This leg carries the flux through one of the outer coils of a three-phase transformer.

- Coil: its form has a bore of 114 x 300 mm. Packing needs 2 mm along each broad side of the leg, and wedges need 20 mm at each end of the bore.
- Window: the coil's form is 416 mm high and needs 420 mm between the yokes.
- Yokes: 110 mm high, above and below, of the same depth as the leg. Their ends will be cut to match it.
- Flux: 12 V a turn at 60 Hz.
- Loss: at most 651 W in the whole core of about 530 kg.
- Fault: the winding presses on the leg's broad sides with 1.1 MPa.
- The coil is lowered over the leg, and the top yoke is then laced in.
- 600 a year.

Every millimetre of steel in the bore lowers the flux density, so the leg takes all that packing and wedges leave: 110 x 260 mm. At 96% steel it runs at 12 / (4.44 x 60 x 0.02746) = 1.64 T. A leg 100 mm wide would run at 1.80 T and lose more.

I use 0.23 mm M85-23P5 sheet with the grain along the leg. The whole core should then lose about 630 W, which is to be tested.

Both ends are mitred at 45 degrees, so flux turns into the yokes with little travel across the grain. The inner edge is 420 mm long on average and the outer edge 640 mm, which spans both yokes. Five lengths of strip move the joints in 3 mm steps, and each gap is bridged by neighbouring sheets.

The sheets stand parallel to the fault's push on the broad sides, so they take it on their edges. They are sheared and stacked dry, ready for lacing.

The model, in CadQuery:

```python
"""Outer leg. The joints step at every sheet; the model draws them in packets of 13 mm."""

import cadquery as cq

LEG_W = 110
STACK = 260
WINDOW_H = 420
LAP_STEPS = (-6, -3, 0, 3, 6)  # step-lap: how far a sheet's joints lie off the mean mitre
PACKET_LAPS = 2 * LAP_STEPS + 2 * LAP_STEPS[::-1]
CORE_H = WINDOW_H + 2 * LEG_W


def outer_leg_sheet(lap):
    half, tip, shoulder = LEG_W / 2, CORE_H / 2 - lap, WINDOW_H / 2 - lap
    return [(half, -tip), (half, tip), (-half, shoulder), (-half, -shoulder)]


outline = outer_leg_sheet

packet = STACK / len(PACKET_LAPS)
stack = cq.Workplane("YZ")
for k, lap in enumerate(PACKET_LAPS):
    stack = stack.union(
        cq.Workplane("YZ")
        .workplane(offset=k * packet - STACK / 2)
        .polyline(outline(lap))
        .close()
        .extrude(packet)
    )

result = stack
```
